Two small servos in a robot each drive a toothed belt, one hanging shaft down, one standing shaft up. One pulley should serve both, so 600 are needed a year.

Interfaces, measured from the motor's flange face:
- Shaft 19 mm, 35 long; key 6 wide, its top 12 from the axis, from 5 to 32.
- Belt AT5, 16 wide, 27 teeth. On one motor the toothed band lies from 19 to 36, on the other from 8 to 25.
- Nothing may come nearer than 4 to the face, or stand further out than 40, where the frame's floor lies under the hanging motor.
- Two separate guide rings, 2 thick with a 34 bore, must be pressed on, one at each side of the belt.
- The pulley with its rings passes a 70 hole.
- Torque 7.2 N m at peak, reversing, 6000 rpm.

The two belt positions settle the shape. A hub at one end only lets the same pulley be fitted either way round: hub inward, the teeth lie at 19 to 36; hub outward, at 8 to 25. It is 34 long in all.

It is turned from 6061, light for 6000 rpm, then hobbed with 27 teeth over 17 mm, 1 mm more than the belt. The teeth are 41.8 across and stand above a seat of 34.08 at each end, so the guide rings press on and stop against the teeth.

Peak torque pulls the belt with 7.2 / 0.0215 = 335 N and loads the key with 7.2 / 0.0095 = 760 N, so a broached keyway carries it. Two M4 set screws in the 33 mm hub, one on the key and one at 90°, stop it from creeping along the shaft. Above the keyway the hub keeps 4.2 mm of metal.

The part in FreeCAD (millimetres):

```python
"""Motor pulley; z = 0 at the hub's free end, which lies 4 from the motor's face with the hub inward, and 40 from it with the hub outward."""

import FreeCAD as App
import Part
from FreeCAD import Vector
from math import acos, cos, degrees, pi, radians, sin, tan

UP = Vector(0, 0, 1)
LEAD_IN = 0.5
BELT_PITCH = 5
PITCH_OFFSET = 0.61
TEETH_W = 17
MOTOR_TEETH = 27
FLANK_ANGLE, BELT_GROOVE, MODULE, GROOVE_EXTRA = 25, 1.3, 1.5, 2  # grooves by the nearest hob, cut wide
HUB_D = 33
HUB_L = 13
GUIDE_SEAT = 34
GUIDE_T = 2
SET_SCREW_D = 4
SET_SCREW_Z = 9.5
SHAFT, KEY, KEY_TOP = 19, 6, 12  # 750 W


def pitch_d(teeth):
    return teeth * BELT_PITCH / pi


def polar(r, angle):
    return Vector(r * cos(radians(angle)), r * sin(radians(angle)), 0)


def spun(*points):
    """A solid of revolution about z through points (r, z)."""
    corners = [Vector(r, 0, z) for r, z in points]
    return Part.Face(Part.makePolygon(corners + corners[:1])).revolve(Vector(), UP, 360)


def tip_d(teeth):
    return pitch_d(teeth) - 2 * PITCH_OFFSET


def hob_shift(teeth):
    return round((tip_d(teeth) / 2 - BELT_GROOVE) / MODULE - teeth / 2 + 1.25, 2)


def belt_grooves(teeth, z, width):
    """The hobbed grooves of an AT5 pulley."""
    r, angle, shift = teeth * MODULE / 2, radians(FLANK_ANGLE), hob_shift(teeth)
    root, top = r + (shift - 1.25) * MODULE, pitch_d(teeth) / 2

    def edge(radius, side):
        roll = acos(r * cos(angle) / radius)
        half = (MODULE * (pi / 2 - 2 * shift * tan(angle)) + GROOVE_EXTRA) / (2 * r) + tan(roll) - roll - tan(angle) + angle
        return polar(radius, side * degrees(half))

    middle = (root + top) / 2
    outline = Part.Wire([
        Part.Arc(edge(root, -1), edge(middle, -1), edge(top, -1)).toShape(),
        Part.LineSegment(edge(top, -1), edge(top, 1)).toShape(),
        Part.Arc(edge(top, 1), edge(middle, 1), edge(root, 1)).toShape(),
        Part.Arc(edge(root, 1), Vector(root, 0, 0), edge(root, -1)).toShape(),
    ])
    groove = Part.Face(outline).extrude(UP * width).translated(UP * z)
    return [groove.rotated(Vector(), UP, i * 360 / teeth) for i in range(teeth)]


PRESS = 0.08
KEY_GAP = 0.3
PULLEY_TEETH_Z = HUB_L + GUIDE_T
PULLEY_L = PULLEY_TEETH_Z + TEETH_W + GUIDE_T

bore_r = SHAFT / 2
hub_r = HUB_D / 2
seat_r = (GUIDE_SEAT + PRESS) / 2
tip_r = tip_d(MOTOR_TEETH) / 2

pulley = spun(
    (bore_r + LEAD_IN, 0),
    (hub_r, 0),
    (hub_r, HUB_L - 1),
    (seat_r, HUB_L - 1),
    (seat_r, PULLEY_TEETH_Z),
    (tip_r, PULLEY_TEETH_Z),
    (tip_r, PULLEY_TEETH_Z + TEETH_W),
    (seat_r, PULLEY_TEETH_Z + TEETH_W),
    (seat_r, PULLEY_L),
    (bore_r + LEAD_IN, PULLEY_L),
    (bore_r, PULLEY_L - LEAD_IN),
    (bore_r, LEAD_IN),
)
pulley = pulley.cut(belt_grooves(MOTOR_TEETH, PULLEY_TEETH_Z, TEETH_W))

keyway = Part.makeBox(KEY_TOP + KEY_GAP, KEY, PULLEY_L, Vector(0, -KEY / 2, 0))
pulley = pulley.cut(keyway)

# set screws, from the bore out through the hub
for a in (0, 90):
    pulley = pulley.cut(Part.makeCylinder(SET_SCREW_D / 2, HUB_D, Vector(0, 0, SET_SCREW_Z), polar(1, a)))

result = pulley
Part.show(result)
```
